A hobby servo swings a steel pin down into wet sand, and this arm joins the two. Heights count from the seat of the servo's ears, radii from its output axis.

The aluminium horn has a hub 8.4 across and one arm 6 wide that reaches 16 out. Its top is at 16.6 and its arm 2 thick, with an M3 screw on the axis. The servo's case is 10 high, with a collar to 11.6. On the side where the arm swings, 70 degrees each way from straight down, the case's corners reach 14.2 from the axis. Beyond them lie the ears with screw heads up to 5.4 high.

The pin is 6 mm, 32 long, with M6 thread on its first 22. It points straight out, and its tip must be adjustable from 52 to 62 and then locked. The sand pushes the tip sideways with 15 N, in the plane of the swing. Salt water, sand. One a year.

The worst moment is 15 N x 62 mm = 0.93 N m at the axis, in the plane of the swing. I print the arm solid in PETG, flat on its outer face, so this moment bends it along the layers and does not peel them apart.

The horn lies in a pocket 4.4 deep with 0.15 mm of play each side. The pocket's walls turn the arm, and the axial screw only holds it on. 5 mm of plastic stays over the horn. Beside the pocket the section is 15 wide, and the stress stays under 3 MPa.

From radius 17 outward the arm thickens to a 15 x 15 block. That is clear of the case's corners at 14.2, and its underside at 6.6 passes over the screw heads. The block ends at 38 and has an 8 mm hole for a brass M6 insert, 12.7 long, as plastic threads would wear with each new depth. The hole goes on to 19 deep for the shallow setting, and a nut locks the pin on the end face.

The model, in FreeCAD:

```python
"""Tool arm."""

import math

import FreeCAD as App
import Part
from FreeCAD import Vector

LEAD_IN = 0.6
CLEAR_M3 = 3.4
CLEAR_M6 = 6.6
HORN_TOP = 16.6
HORN_HUB = 8.4
HORN_W = 6
HORN_REACH = 16
TOOL_BACK, TOOL_T, TOOL_HUB_D, TOOL_W, TOOL_REACH = 12.2, 9.4, 20, 15, 38
TOOL_BOSS_AT = 17  # from here outward, clear of the servo's case, the arm is square
PIN_Z = TOOL_BACK + TOOL_T - TOOL_W / 2
PIN_INSERT_D, PIN_INSERT_L, PIN_HOLE_DEEP = 8, 12.7, 19  # heat-set insert M6, whose 8.7 knurl melts into this hole
X = Vector(1, 0, 0)
Z = Vector(0, 0, 1)


def at_back(x, y):
    """A point on the back plane of the arm."""
    return Vector(x, y, TOOL_BACK)


def line(a, b):
    """A straight edge on the back plane."""
    return Part.LineSegment(at_back(*a), at_back(*b)).toShape()


def arc(a, b, c):
    """An arc on the back plane, from a through b to c."""
    return Part.Arc(at_back(*a), at_back(*b), at_back(*c)).toShape()


# The neck fillets touch the round hub and the straight sides
hub_r = TOOL_HUB_D / 2
side = TOOL_W / 2
neck_r = 8
neck_y = side + neck_r
neck_x = math.sqrt((hub_r + neck_r) ** 2 - neck_y**2)
hub_x = neck_x * hub_r / (hub_r + neck_r)
hub_y = neck_y * hub_r / (hub_r + neck_r)
angle = (math.atan2(-neck_y, -neck_x) - math.pi / 2) / 2
mid_x = neck_x + neck_r * math.cos(angle)
mid_y = neck_y + neck_r * math.sin(angle)

plan = Part.Wire([
    arc((hub_x, hub_y), (-hub_r, 0), (hub_x, -hub_y)),
    arc((hub_x, -hub_y), (mid_x, -mid_y), (neck_x, -side)),
    line((neck_x, -side), (TOOL_REACH, -side)),
    line((TOOL_REACH, -side), (TOOL_REACH, side)),
    line((TOOL_REACH, side), (neck_x, side)),
    arc((neck_x, side), (mid_x, mid_y), (hub_x, hub_y)),
])
arm = Part.Face(plan).extrude(Z * TOOL_T)

boss_bottom = PIN_Z - TOOL_W / 2
boss = Part.makeBox(
    TOOL_REACH - TOOL_BOSS_AT, TOOL_W, TOOL_BACK - boss_bottom,
    Vector(TOOL_BOSS_AT, -TOOL_W / 2, boss_bottom),
)
arm = arm.fuse(boss).removeSplitter()

top_edges = [e for e in arm.Edges if e.CenterOfMass.z > TOOL_BACK + TOOL_T - 0.01]
arm = arm.makeChamfer(LEAD_IN, top_edges)

# the horn lies in this pocket and turns the arm
horn_r = HORN_HUB / 2 + 0.15
slot_r = (HORN_W + 0.3) / 2
slot_start = math.sqrt(horn_r**2 - slot_r**2)
slot_tip = HORN_REACH + 0.15
slot_end = slot_tip - slot_r
pocket = Part.Wire([
    arc((slot_start, slot_r), (-horn_r, 0), (slot_start, -slot_r)),
    line((slot_start, -slot_r), (slot_end, -slot_r)),
    arc((slot_end, -slot_r), (slot_tip, 0), (slot_end, slot_r)),
    line((slot_end, slot_r), (slot_start, slot_r)),
])
arm = arm.cut(Part.Face(pocket).extrude(Z * (HORN_TOP - TOOL_BACK)))

pin_at = Vector(TOOL_REACH, 0, PIN_Z)
arm = arm.cut(Part.makeCylinder(CLEAR_M3 / 2, TOOL_T, at_back(0, 0), Z))
arm = arm.cut(Part.makeCylinder(PIN_INSERT_D / 2, PIN_INSERT_L + 1, pin_at, X * -1))
arm = arm.cut(Part.makeCylinder(CLEAR_M6 / 2, PIN_HOLE_DEEP, pin_at, X * -1))

result = arm.removeSplitter()
Part.show(result)
```
